- Job: dark box and backbone of a touch-sensing fingertip, with a lit window in front and a mirror behind.
- Datum: finger hinge line along Y; X away from the gripping face, Z to the tip.
- Below: a camera housing 33 mm wide, joined on a plane from X = −4.5, Z = 19.5, rising 26° to X = 20.5. Four thread-forming screws 1.6 × 6 along Z hold it: two go down into it at X = 18, Y = ±12, and two come up through it at X = 10.5, Y = ±11.3, with their heads bearing at Z = 24.3. Its front has two notches for the shell's lugs, 6.2 mm wide at Y = ±10, down to Z = 14.4 and back to X = 2.8.
- Window: clear, 3 mm thick, 30.5 mm wide, front at X = −4.5, bent back round the tip (outer radius 10 mm, centre X = 5.5, Z = 55). It has two M2 screw holes at Y = ±10, Z = 17.5 and a slot 2.4 mm wide and 8.4 mm long (along Y), 62° round the bend from the front. A soft gel pad covers it from Z = 21.5 to 67.6. The lab changes it with a screwdriver.
- Lamp board: 27 mm wide, 0.8 mm thick, Z 22.6 to 54, just behind the window.
- Mirror: 20 × 24 × 1.1 mm, centred at Z = 39, leaning 16° toward the tip's front.
- Grip: 9.3 N toward +X and 10 N along Y, at Z = 49.
- Tip at most Z = 70; 20 a year.

Grip force should reach the shell without loading the lamp board. The window therefore lies in a rebate and rests on strips 1.6 mm wide along both sides. Rims 1 mm wide beside it take the sideways pull. The lamp board has its own ledge, 0.9 mm deeper.

The shell is a wedge, 33 mm wide and ending at Z = 65. Its sloping back carries the mirror at the needed 16°, and the 1.5 mm wall there keeps the finger slim. The inside is open toward the camera housing, so powder can be cleared and the mirror glued in.

A hook 6 mm long at the nose catches the window's slot. Two lugs at the root hold M2 inserts, so two screws release the window and metal threads survive repeated changes. The rebate runs 0.5 mm past the window's end to give it room to swing in.

With hook, lugs and ledges in one hollow piece, PA12 powder printing suits it and needs no tooling. The part must be black, since undyed white PA12 lets light through the 1.5 mm wall.

CAD program (build123d, mm):

```python
"""Fingertip shell."""

from math import atan2, cos, degrees, radians, tan
from build123d import *

BAR = 5
BAR_Y = 14
PLAY = 0.3  # between printed faces
INSERTS = {2: 4, 3: 5, 4: 6}  # thread: length
CLEAR = {1.6: 1.8, 2: 2.2, 2.5: 2.9, 3: 3.4, 4: 4.5, 6: 6.6, 8: 8.5}
TIP_W = 2 * BAR_Y + BAR
FACE_X = -4.5
BACK_X = 20.5
SEAM_Z, SEAM_ANGLE = 19.5, 26  # between shell and camera housing
NOSE_Z, NOSE_X, NOSE_R = 65, 6.5, 10
STEP_X, STEP_Z = 15.5, 33.3
SHELL_WALL = 1.5
STEP_SCREW, REAR_SCREW = (18, 12, STEP_Z), (10.5, 11.3, 24.3)
TIP_PILOT = 1.3
TIP_SCREW_L = 6
GEL_Z = (21.5, 67.6)
WINDOW_T, WINDOW_LIP = 3, 1  # the window backs the whole gel and lies in a rebate of the shell
HOOK_ANGLE, HOOK_L, HOOK_T, HOOK_H = 62, 6, 1.2, 2  # on the shell's nose
HOOK_SHIFT, SWING_ROOM = 0.2, 0.5  # the hook stands off its slot's middle, 0.4 from the side toward the window's end; the window has room to swing in over the lamps
WINDOW_SCREW_Y, WINDOW_SCREW_Z, WINDOW_EAR = 10, 17.5, 5.6
LIGHT_ROOM_W, LIGHT_ROOM_Z = 25, 57
LAMP_W = 27
LAMP_T = 0.8
LAMP_Z = (22.6, 54)
LAMP_ROOT = 7
LAMP_GAP = 0.1
HIGH = (Align.CENTER, Align.CENTER, Align.MAX)
BACK_SLOPE = degrees(atan2(STEP_X - NOSE_X, NOSE_Z - STEP_Z))
WINDOW_X = FACE_X + WINDOW_T
LEDGE_X = WINDOW_X + LAMP_GAP + LAMP_T
WINDOW_BACK = Plane((WINDOW_X, 0, 0), x_dir=(0, -1, 0), z_dir=(-1, 0, 0))
WINDOW_SCREWS = [Location(WINDOW_BACK) * Pos(x, WINDOW_SCREW_Z) for x in (-WINDOW_SCREW_Y, WINDOW_SCREW_Y)]
HOOK = Pos(FACE_X + NOSE_R, 0, NOSE_Z - NOSE_R) * Rot(0, HOOK_ANGLE - 90, 0) * Pos(0, 0, NOSE_R - WINDOW_T)


def seam_z(x, behind=0):
    """Height of the fingertip's slanted seam, or of a plane behind it."""
    return SEAM_Z + (x - FACE_X) * tan(radians(SEAM_ANGLE)) - behind / cos(radians(SEAM_ANGLE))


def back_x(z, inside=0):
    """The wedge's sloping back, or a plane inside it."""
    return STEP_X - (z - STEP_Z) * tan(radians(BACK_SLOPE)) - inside / cos(radians(BACK_SLOPE))


def shell_screws():
    """Two from the tip's end through the step, and two from the camera housing's side."""
    return [Pos(x, side * y, z) * Rot(turn, 0, 0) for (x, y, z), turn in ((STEP_SCREW, 0), (REAR_SCREW, 180)) for side in (-1, 1)]


def insert_hole(thread):
    """Room for a heat-set insert and the screw's tip, down from z = 0."""
    with BuildPart() as hole:
        Cylinder((thread + 1) / 2, INSERTS[thread] + 1.5, align=HIGH)
    return hole.part


def wedge_outline():
    with BuildSketch() as outline:
        with BuildLine():
            Polyline((FACE_X, NOSE_Z - NOSE_R), (FACE_X, SEAM_Z), (BACK_X, seam_z(BACK_X)), (BACK_X, STEP_Z), (STEP_X, STEP_Z), (NOSE_X, NOSE_Z), (FACE_X + NOSE_R, NOSE_Z))
            CenterArc((FACE_X + NOSE_R, NOSE_Z - NOSE_R), NOSE_R, 90, 90)
        make_face()
    return Plane.XZ * outline.sketch


def window_section(past=0):
    """Along the shell's face and round its nose."""
    with BuildSketch() as section:
        for inset, mode in ((0, Mode.ADD), (WINDOW_T, Mode.SUBTRACT)):
            with Locations((FACE_X + inset, NOSE_Z - inset)):
                RectangleRounded(NOSE_Z, NOSE_Z, NOSE_R - inset, align=(Align.MIN, Align.MAX), mode=mode)
        with Locations((FACE_X, WINDOW_SCREW_Z - WINDOW_EAR / 2)):
            Rectangle(NOSE_R + past, NOSE_Z, align=Align.MIN, mode=Mode.INTERSECT)
    return Plane.XZ * section.sketch


outline, rebate, hole = wedge_outline(), window_section(past=SWING_ROOM), insert_hole(2)
boss_x, boss_y, boss_z = REAR_SCREW
with BuildPart() as shell:
    extrude(outline, amount=TIP_W / 2, both=True)
    fillet([e for e in shell.edges() if e.center().Z > STEP_Z + 1 and NOSE_X + 1 < e.center().X], 1)
    extrude(rebate, amount=TIP_W / 2 - WINDOW_LIP, both=True, mode=Mode.SUBTRACT)
    with BuildSketch(Plane.XZ):  # the light's room, open toward the camera
        Polygon((FACE_X, SEAM_Z), *[(back_x(z, SHELL_WALL), z) for z in (SEAM_Z, LIGHT_ROOM_Z)], (FACE_X, LIGHT_ROOM_Z), align=None)
    extrude(amount=LIGHT_ROOM_W / 2, both=True, mode=Mode.SUBTRACT)
    with Locations((LEDGE_X, 0, LAMP_Z[1] + PLAY)):  # the lamp board's ledge, below the window's seat
        Box(BACK_X, LAMP_W + PLAY, NOSE_Z, align=(Align.MAX, Align.CENTER, Align.MAX), mode=Mode.SUBTRACT)
    with Locations(*[at * Pos(0, -WINDOW_EAR / 2) for at in WINDOW_SCREWS]):  # lugs for the window's screws, and their stays
        Box(WINDOW_EAR, LAMP_Z[0] - PLAY - WINDOW_SCREW_Z + WINDOW_EAR / 2, INSERTS[2], align=(Align.CENTER, Align.MIN, Align.MAX))
    with Locations(*[(LEDGE_X, side * boss_y, GEL_Z[0]) for side in (-1, 1)]):
        Box(WINDOW_X + INSERTS[2] - LEDGE_X, 2 * (WINDOW_SCREW_Y - boss_y) + WINDOW_EAR, LAMP_ROOT, align=(Align.MIN, Align.CENTER, Align.MIN))
    with Locations(*WINDOW_SCREWS):
        add(hole, mode=Mode.SUBTRACT)
    with BuildSketch(*[Plane.XZ.offset(side * (boss_y + 0.5)) for side in (-1, 1)]):  # bosses for the screws from the camera housing
        top = boss_z + TIP_SCREW_L + 1.6
        Polygon(*[(x, seam_z(x)) for x in (boss_x - 2, boss_x + 2)], (boss_x + 2, top), (boss_x - 2, top), align=None)
    extrude(amount=2.5, both=True)
    with Locations(HOOK * Pos(HOOK_SHIFT, 0)):
        Box(HOOK_T, HOOK_L, 2 * HOOK_H)
    chamfer(shell.faces().sort_by_distance((HOOK * Pos(0, 0, HOOK_H)).position)[0].edges(), PLAY)
    with Locations(*shell_screws()[:2]):
        Cylinder(CLEAR[1.6] / 2, TIP_SCREW_L, align=HIGH, mode=Mode.SUBTRACT)
    with Locations(*shell_screws()[2:]):
        Cylinder(TIP_PILOT / 2, TIP_SCREW_L + 0.6, align=HIGH, mode=Mode.SUBTRACT)

result = shell.part
```
